Three small turn buttons hold a round specimen chamber adapter down in a microscope deck, and they must swing aside so that it lifts out with their screws only eased. The adapter is 108 or 110 mm across, with a rim over 2 and up to 3 mm thick, and lies on a ledge 110.2 mm wide and 3 mm below the deck's face; each button turns on an M4 screw with a 7.6 mm head, 59 mm from the adapter's centre, in a round pocket 13.5 mm wide and 1 mm deep that cuts into the ledge's edge. The adapter weighs under 1 N, saline and 70% ethanol reach the buttons, and 300 are used a year.

Whether it holds or clears depends on which way the button is turned, so it is long one way and narrow the other: a 13 mm disc cut down to 7.4 mm wide.

- **Turned in:** it reaches to 52.5 mm from the adapter's centre. That covers 2.5 mm of a 110 mm rim and 1.5 mm of a centred 108 mm one.
- **Turned aside:** its edge stands at 55.3 mm, just outside the ledge at 55.1 mm, so the adapter passes.
- **Thickness:** 0.91 mm, which lies below the deck's face in the 1 mm pocket.

A 3 mm rim stands 1 mm above the pocket's floor, so the button tilts and bends as the screw is nipped. Hard 301 stainless springs back and stands splashes of saline that are rinsed off; saline left to dry under the button can pit it. Beside the 4.3 mm hole, 3.1 mm of width is left, which reaches 900 MPa at about 60 N on the tip (0.43 x 900 / 6.5). The adapter needs far less, but the screw can pull far more: about 1250 N at 1 N m (1 / (0.2 x 0.004)). So nip it only until the adapter no longer shifts; tightened hard, it can bend the button for good.

The flat outline is laser cut and tumbled to take off the burrs.

CAD program (build123d, mm):

```python
"""Adapter cleat."""

from build123d import *

M3 = 3
M4 = 4
M6 = 6
CLEAR = {M3: 3.4, M4: 4.3, M6: 6.6}
CLEAT_L, CLEAT_W, CLEAT_T = 13, 7.4, 0.91  # a turn button under each head, over a rim of 108 or 110


def cleat_outline():
    with BuildSketch() as outline:
        Circle(CLEAT_L / 2)
        Rectangle(2 * CLEAT_L, CLEAT_W, mode=Mode.INTERSECT)
        Circle(CLEAR[M4] / 2, mode=Mode.SUBTRACT)
    return outline.sketch


with BuildPart() as cleat:
    extrude(cleat_outline(), amount=CLEAT_T)

result = cleat.part
```
